This part carries the motion board of a bench dispenser and guides a moving flat cable under it. One per machine, 500 a year, dry inside the cover.

Origin: the base's front left corner on the bench; x right, y back, z up.

- Four spacers end at y 234, at x 112 and 260, z 95 and 161, each with an M4 thread.
- The board is 160 x 80, centred at x 165, z 127, and faces the rear. It has six holes at x 0 and ±75, z ±35 from its centre, and needs 6 mm behind it.
- A saddle travels below, its top at z 80 and its rear at y 265.
- The cable is 9 wide and 0.3 thick. It stands on edge at z 62.5 and rolls against a wall at y 273.5. A two-screw bar, 15 between screws, fixes it at x 117. It leaves the wall at x 357 at most.
- The rear panel is at y 277.
- A screwdriver must reach screws at (x, z) 140/70, 250/70 and 250/145 from behind. The screws go in the same way; their heads are 8 mm across.
- Two clips hold leads on the tray, each by an M3 screw: one at x 252, z 128, facing the rear, and one at x 320, y 255, facing up.

The board wants an upright wall at y 234 and the cable another at y 273.5, with a saddle passing between them. One sheet bent to a step gives both: the wall, a roof at z 82 that clears the saddle by 2 mm, and a guide wall that drops from the roof's rear edge. It is 1.5 mm 5052 aluminium, laser cut and bent, which needs no tooling.

The guide wall runs from x 110 to 362, past the last place where the cable leaves it. Its outer face is at y 275, so 2 mm remain to the rear panel. The bar's screws have their heads there: M3 button heads, 1.65 mm high, leave 0.35 mm, but cap heads, 3 mm high, would strike the panel.

At its foot a 7 mm ledge is bent forward, 1 mm under the cable's lower edge, to carry the run and keep the loop from sagging. Its front edge, at y 266.5, clears the saddle's rear by 1.5 mm. The ledge starts at x 125, so the flat tongue beside it is free for the clamping bar.

Six 4.2 mm holes take clinched standoffs for the board. Three 10 mm holes let the screwdriver through. The cable lies across the lowest 2 mm of the two at z 70, so their edges are deburred. A screw's head on its way through reaches down to z 66, 1 mm below the cable's upper edge, and would catch it. So these two screws are driven before the cable is clamped under its bar, and to take them out the bar is loosened and the cable drawn aside first.

Two 3.4 mm holes take the screws of the lead clips. The one in the roof has its head below, so it too is a button head, which stays 0.35 mm above the saddle's top.

The model, in build123d:

```python
"""Board tray."""

import math
from build123d import *

UP = (0, 0, 1)
FRONT = (0, -1, 0)
REAR = (0, 1, 0)
LEFT = (-1, 0, 0)
RIGHT = (1, 0, 0)
CUT, OVER = Mode.SUBTRACT, Rot(180, 0, 0)
CLEARANCE = {2.5: 2.9, 3: 3.4, 4: 4.5}


def seats(way, level, *points):
    """Places on a face that looks along way; the points are given in the two other axes, in the order x, y, z."""
    k = [abs(v) for v in way].index(1)
    return [Plane(origin=(*p[:k], level, *p[k:]), z_dir=way).location for p in points]


def grid(u, v, across, along):
    return [(u + i * across / 2, v + j * along / 2) for i in (-1, 1) for j in (-1, 1)]


def moved(frame, places):
    return [frame * place for place in places]


def raised(places, by):
    return [place * Pos(0, 0, by) for place in places]


def lean(run, angle):
    return run * math.tan(math.radians(angle))


DEPTH = 277
LEFT_WALL_Y, BAY_WALL_Y, FRONT_WALL_Y = 130, 110.5, 119
HOUSING_BOSSES = [(75, 80, LEFT_WALL_Y), (300, 98, FRONT_WALL_Y), (400, 98, FRONT_WALL_Y), (140, 70, BAY_WALL_Y)]
COVER_BOSSES = [(250, 70), (250, 145)]
SHEET = 1.5
PLATE = 8
BULKHEAD_Y = 152
BULKHEAD_REAR = BULKHEAD_Y + PLATE
TIE_LENGTH = 74
TRAY_RODS = grid(186, 128, 148, 66)
HOUSING_SEATS = seats(REAR, BULKHEAD_REAR, *[b[:2] for b in HOUSING_BOSSES])
COVER_SEATS = seats(REAR, BULKHEAD_REAR, *COVER_BOSSES)
BOARD_HOLES = [(x, y) for x in (-75, 0, 75) for y in (-35, 35)]
BOARD_THICK = 1.6
STANDOFF = 8
TRAY_Y, TRAY_LEFT, TRAY_RIGHT, TRAY_TOP = BULKHEAD_REAR + TIE_LENGTH, 82, 270, 169  # the wall that carries the motion board
TRAY_ROOF, GUIDE_Y, GUIDE_LEFT, GUIDE_RIGHT = 82, 273.5, 110, 362  # the roof over the saddle's way, and the wall that its flat cable rolls on
TRAY_SEATS = seats(REAR, TRAY_Y + SHEET, *TRAY_RODS)
BOARD = Plane(origin=(165, TRAY_Y + STANDOFF, 127), x_dir=RIGHT, z_dir=REAR).location
BOARD_SEATS = [BOARD * Pos(x, y, BOARD_THICK) for x, y in BOARD_HOLES]
CLIP_FOOT = 2.4
CLIP_SEATS = raised([Plane(origin=(392, DEPTH, 136), x_dir=UP, z_dir=FRONT).location, Plane(origin=(252, TRAY_Y + SHEET, 128), x_dir=LEFT, z_dir=REAR).location,
                     Plane(origin=(320, 255, TRAY_ROOF + SHEET), x_dir=REAR, z_dir=UP).location], CLIP_FOOT)  # one on the rear panel, two on the tray
CLIP_SCREW_SEATS = [seat * OVER for seat in raised(CLIP_SEATS, -CLIP_FOOT - SHEET)]
X_HOME = 345
STAGE = Pos(X_HOME, 0, 0)
Y_PLATE_Y = 230
Y_PLATE = 3
FLAT_WIDTH = 9
FLAT_CLIP, FLAT_CLIP_PITCH = (8, 22, 3), 15
FLAT_CLIP_HOLES = [Pos(0, s * FLAT_CLIP_PITCH / 2, 0) for s in (-1, 1)]
SPACER = 5
SADDLE_SOCKETS = {"flat cable": (1, 3), "motor": (3, -9.5), "sensor": (-11, -9.5)}
SADDLE_CLIP_AT = (15, SADDLE_SOCKETS["flat cable"][1])
SADDLE_BOARD = Plane(origin=(-10, Y_PLATE_Y + Y_PLATE + SPACER, 65.5), x_dir=RIGHT, z_dir=REAR).location
SADDLE_CLIP = SADDLE_BOARD * Pos(*SADDLE_CLIP_AT, BOARD_THICK)
LOOP_Z = SADDLE_CLIP.position.Z  # the flat cable stands on edge, and rolls in a loop between the two bars
LEDGE_Z, LEDGE, LEDGE_LEFT = LOOP_Z - FLAT_WIDTH / 2 - 1, 7, GUIDE_LEFT + 15  # the tray's ledge carries its run and its bend; it stands in the ledge's root
LOOP_CLIPS = [Plane(origin=(GUIDE_LEFT + 7, GUIDE_Y, LOOP_Z), x_dir=RIGHT, z_dir=FRONT).location, STAGE * SADDLE_CLIP]
LOOP_NUTS = raised(moved(LOOP_CLIPS[0], FLAT_CLIP_HOLES), FLAT_CLIP[2])
LOOP_SCREW_SEATS = [seat * OVER for seat in raised(LOOP_NUTS, -FLAT_CLIP[2] - SHEET)]


def sketch(axis, level, points):
    """An outline square to an axis, in the two other axes; a third number rounds that corner."""
    plane = {"x": Plane.YZ.offset(level), "y": Plane.XZ.offset(-level), "z": Plane.XY.offset(level)}[axis]
    with BuildSketch(plane) as outline:
        Polygon(*[p[:2] for p in points], align=None)
        for u, v, radius in [p for p in points if len(p) == 3 and p[2] > 0]:
            fillet(outline.vertices().sort_by_distance((u, v, 0))[0], radius)
    return outline.sketch


def inset(points, by):
    """The outline moved inward all round, with its corner radii."""
    corners = [Vector(*p[:2]) for p in points]
    runs = [(b - a).normalized() for a, b in zip(corners, corners[1:] + corners[:1])]
    sense = math.copysign(1, sum(a.cross(b).Z for a, b in zip(corners, corners[1:] + corners[:1])))
    moved_points = []
    for point, corner, before, after in zip(points, corners, runs[-1:] + runs, runs):
        place = corner + (before + after).rotate(Axis.Z, 90 * sense) * by / (1 + before.dot(after))
        radius = point[2] - by * math.copysign(1, sense * before.cross(after).Z) if point[2:] and point[2] else 0
        moved_points.append((place.X, place.Y, radius))
    return moved_points


def prism(axis, start, end, points, draft=0, mode=Mode.ADD):
    """Extrudes an outline from start to end; with draft it narrows toward the end, with a negative one it widens."""
    if draft:
        loft([sketch(axis, start, points), sketch(axis, end, inset(points, lean(abs(end - start), draft)))], ruled=True, mode=mode)
    else:
        extrude(sketch(axis, start, points), end - start, dir={"x": RIGHT, "y": REAR, "z": UP}[axis], mode=mode)


def peg(places, d, length, start=0, draft=0, mode=Mode.ADD):
    """A round feature that begins start below each place and goes down by length."""
    end_d = d - 2 * length * math.tan(math.radians(draft))
    with Locations(*[place * Pos(0, 0, -start - length / 2) for place in places]):
        if draft:
            Cone(end_d / 2, d / 2, length, mode=mode)
        else:
            Cylinder(d / 2, length, mode=mode)


def bore(places, d, depth, start=0, lead=0):
    peg(places, d, depth, start, mode=CUT)
    if lead:
        peg(places, d + 2 * lead, lead, start, draft=45, mode=CUT)


def folded(points, thickness):
    """The section of a bent sheet: points follow one face, the other lies to their left; the inner radius is one thickness."""
    corners = [Vector(*p) for p in points]
    sides = [(b - a).normalized().rotate(Axis.Z, 90) for a, b in zip(corners, corners[1:])]
    near, far = [], []
    for corner, before, after in zip(corners, [sides[0], *sides], [*sides, sides[-1]]):
        turn = round(before.cross(after).Z, 6)
        other = corner + (before + after) * thickness / (1 + before.dot(after))
        near.append((corner.X, corner.Y, thickness * (2 if turn > 0 else 1) if turn else 0))
        far.append((other.X, other.Y, thickness * (1 if turn > 0 else 2) if turn else 0))
    return near + far[::-1]


with BuildPart() as tray:
    guide, bend = [(GUIDE_Y, TRAY_ROOF), (GUIDE_Y, LOOP_Z)], LEDGE_Z + 2 * SHEET
    prism("x", GUIDE_LEFT, TRAY_RIGHT, folded([(TRAY_Y, TRAY_ROOF + 10), (TRAY_Y, TRAY_ROOF), *guide], SHEET))
    prism("x", TRAY_RIGHT, GUIDE_RIGHT, folded([(TRAY_Y + 3 * SHEET, TRAY_ROOF), *guide], SHEET))
    prism("x", LEDGE_LEFT, GUIDE_RIGHT, folded([(GUIDE_Y, LOOP_Z), (GUIDE_Y, LEDGE_Z), (GUIDE_Y - LEDGE, LEDGE_Z)], SHEET))
    foot, relief = LOOP_Z - FLAT_CLIP[1] / 2 - 1, LEDGE_LEFT - SHEET
    prism("y", GUIDE_Y, GUIDE_Y + SHEET, [(GUIDE_LEFT, LOOP_Z), (GUIDE_LEFT, foot, 2), (relief, foot, 2), (relief, bend), (LEDGE_LEFT, bend), (LEDGE_LEFT, LOOP_Z)])  # seat of the cable's bar
    bore(LOOP_SCREW_SEATS, CLEARANCE[3], SHEET)
    low = TRAY_ROOF + 3 * SHEET
    prism("y", TRAY_Y, TRAY_Y + SHEET, [(TRAY_LEFT, low, 3), (TRAY_RIGHT, low), (TRAY_RIGHT, TRAY_TOP, 3), (TRAY_LEFT, TRAY_TOP, 3)])
    bore(TRAY_SEATS, CLEARANCE[4], SHEET)
    bore(BOARD_SEATS, 4.2, STANDOFF + BOARD_THICK)
    bore(CLIP_SCREW_SEATS[1:], CLEARANCE[3], SHEET)
    bore(HOUSING_SEATS[3:] + COVER_SEATS, 10, DEPTH - BULKHEAD_REAR, BULKHEAD_REAR - DEPTH)  # ways for the driver

result = tray.part
```
